Fitters lower this piece over the sensor and electronics of a flow controller. From the middle of its footprint on the body's top, with x towards the inlet and y to the rear, it fits round a base 30 x 37.2 mm and 8 high, tapped M3 at z = 4 in its front and rear faces, and a board at y = -6 that is 42 mm wide up to z = 93, with a 27.6 x 1.6 mm tongue to z = 108.8, of which a socket needs the top 9 mm. A clip-in frame, 29.6 x 4.4 mm, surrounds the tongue, four trimmers face the rear at x = -15 and z = 54, 64, 74 and 84, and coil leads already laid come in from a valve housing at x = -24.1, through its opening 8 mm wide and 23 high; other parts reach x = -22. It may be 45 mm deep, should be light, takes only knocks, at 5 to 50 °C, and 2,000 are needed yearly.

A light, closed hood with only knocks to bear can be thin sheet. It is deep-drawn from 3003 aluminium, 1 mm thick, without seams, and painted.

Outside it is 47.4 x 39.5 mm. That clears the valve housing by 0.4 mm and the parts inside by 0.7 mm, and fits the base with 0.15 mm of play at front and rear. Its top is at z = 98.2, so 10.6 mm of the tongue stands out. The height is 2.5 times the depth, so it takes several draws. Corners of 3.2 mm and a rounded top edge help the metal flow, but thinning must be tried out.

All openings are cut after drawing. A slot of 29.8 x 4.6 mm takes the frame, and four 5 mm holes reach the trimmers. A window 8 mm wide and 23 high is open at the bottom, so the cover passes over the laid leads. Two countersunk holes at z = 4 take the screws.

CAD program (FreeCAD, mm):

```python
"""Cover."""

import FreeCAD as App
import Part
from FreeCAD import Vector

BLOCK_W = 39.5  # also the depth of housing and cover; the press needs so much to draw the cover's height
WINDOW_W, WINDOW_H = 8, 23  # in housing and cover; it ends above the bend of the coil's leads
COVER_L, COVER_H, COVER_R = 47.4, 98.2, 3.2
COVER_T, COVER_Z = 1, 0.05  # pushed aside, its rim lands on the block before the bezel meets the card
COVER_SCREW_Z, COVER_HOLE, COVER_SINK = 4, 4.2, 5.6
BOARD_Y = -6
BEZEL_BODY_L = 29.6
BEZEL_BODY_W = 4.4
BEZEL_R = 0.5
COVER_SLOT = (BEZEL_BODY_L + 0.2, BEZEL_BODY_W + 0.2)
BOARD_Z = 29
TRIMMERS, TRIMMER_HOLE = {"zero": (15, 25), "span": (15, 35), "linearity": (15, 45), "pedestal": (15, 55)}, 5


def rounded_prism(length, width, height, radius):
    box = Part.makeBox(length, width, height, Vector(-length / 2, -width / 2, 0))
    uprights = [e for e in box.Edges if abs(e.CenterOfMass.z - height / 2) < 1e-4]
    return box.makeFillet(radius, uprights)


def rounded_box(length, width, height, radius):
    box = rounded_prism(length, width, height, radius)
    top = [e for e in box.Edges if abs(e.CenterOfMass.z - height) < 1e-4]
    return box.makeFillet(radius - 0.2, top)


def drawn_shell(length, width, height, radius, wall):
    outside = rounded_box(length, width, height, radius)
    inside = rounded_box(length - 2 * wall, width - 2 * wall, height - wall, radius - wall)
    return outside.cut(inside)


cover = drawn_shell(COVER_L, BLOCK_W, COVER_H - COVER_Z, COVER_R, COVER_T)
cover = cover.translated(Vector(0, 0, COVER_Z))

slot = rounded_prism(*COVER_SLOT, COVER_H, BEZEL_R).translated(Vector(0, BOARD_Y, 0))

r = WINDOW_W / 2
low_left, low_right = Vector(0, -r, 0), Vector(0, r, 0)
high_left, high_right = Vector(0, -r, WINDOW_H - r), Vector(0, r, WINDOW_H - r)
outline = Part.Wire([
    Part.LineSegment(high_left, low_left).toShape(),
    Part.LineSegment(low_left, low_right).toShape(),
    Part.LineSegment(low_right, high_right).toShape(),
    Part.Arc(high_right, Vector(0, 0, WINDOW_H), high_left).toShape(),
])
window = Part.Face(outline).extrude(Vector(-COVER_L, 0, 0))

cuts = [slot, window]
for x, y in TRIMMERS.values():
    cuts.append(Part.makeCylinder(TRIMMER_HOLE / 2, 2 * COVER_T,
                                  Vector(-x, BLOCK_W / 2, BOARD_Z + y), Vector(0, -1, 0)))
for side in (-1, 1):
    place, inward = Vector(0, side * BLOCK_W / 2, COVER_SCREW_Z), Vector(0, -side, 0)
    hole = Part.makeCylinder(COVER_HOLE / 2, 2 * COVER_T, place, inward)
    sink = Part.makeCone(COVER_SINK / 2, COVER_HOLE / 2, (COVER_SINK - COVER_HOLE) / 2, place, inward)
    cuts.append(hole.fuse(sink))

for tool in cuts:
    cover = cover.cut(tool)

result = cover.removeSplitter()
Part.show(result)
```
